The motor controller of a small electric aircraft sits over an opening in the belly. One piece must close that opening, carry the controller and cool it.

Datum: the centre of the seat, with x across the flight direction.

- Opening: 72.8 mm across by 36.8 mm along the flight, corner radius 3.4 mm. A ledge 2.9 mm wide runs round it inside.
- Two M2.5 threaded inserts at x = ±31.5 mm, screwed from outside.
- The controller's flat foot, 50 × 26 mm, is bonded centrally to the inner face.
- Heat: 10 W in a full-power climb.
- Air outside: 40 °C, passing the opening at about 16 m/s along the flight direction.
- The controller's foot must stay under 85 °C.
- The belly's outer face is curved: it lies about 9 mm below the seat at the centre, but only about 3 mm at the opening's front corners. Nothing may reach more than 10 mm below the seat.
- Showers. 100 pieces a year.

Ten watts with 45 K to spare calls for at least 0.22 W/K. A bare 72 × 36 mm plate offers 2,600 mm². In this recess I assume 50 W/m²K, about half of what the free stream would give. That makes 0.13 W/K, which is too little.

Nine fins, each 1.2 mm thick, 6 mm high and 30 mm long, bring the area to about 5,800 mm². That gives 0.29 W/K, so 10 W raises the plate by 34 K, to 74 °C, which a test must confirm. The fins run along the airflow and cover 46 mm of width, right behind the controller.

I mill the piece from 6061-T6, which conducts well. The gaps are 4.4 mm wide, so a 4 mm cutter passes. The back is faced flat for the controller.

The plate is 2 mm thick and leaves 0.4 mm round its edge in the opening. Its two 2.9 mm holes stand clear of the outer fins, with room for screw heads. Plate and fins together reach 8 mm below the seat. The front ends of the outer fins so stand about 2 mm out of the curved belly, which the limit of 10 mm allows.

The part in FreeCAD (millimetres):

```python
"""Heat sink. The origin is the centre of the plate's outer face, 2 mm below the seat; z points down, out of the aircraft."""

import FreeCAD as App
import Part
from FreeCAD import Vector

SINK = (72, 36, 2)
SINK_SCREW_X = 31.5
FIN_COUNT, FIN_T, FIN_GAP, FIN_HEIGHT, FIN_LENGTH = 9, 1.2, 4.4, 6, 30

plate = Part.makeBox(*SINK, Vector(-SINK[0] / 2, -SINK[1] / 2, -SINK[2]))
corners = [e for e in plate.Edges if abs(e.CenterOfMass.z + SINK[2] / 2) < 1e-6]
plate = plate.makeFillet(3, corners)
for x in (-SINK_SCREW_X, SINK_SCREW_X):
    plate = plate.cut(Part.makeCylinder(1.45, SINK[2] + 2, Vector(x, 0, -SINK[2] - 1)))

fins = []
for i in range(FIN_COUNT):
    x = (i - (FIN_COUNT - 1) / 2) * (FIN_T + FIN_GAP)
    fins.append(Part.makeBox(FIN_T, FIN_LENGTH, FIN_HEIGHT, Vector(x - FIN_T / 2, -FIN_LENGTH / 2, 0)))

result = plate.multiFuse(fins).removeSplitter()
Part.show(result)
```
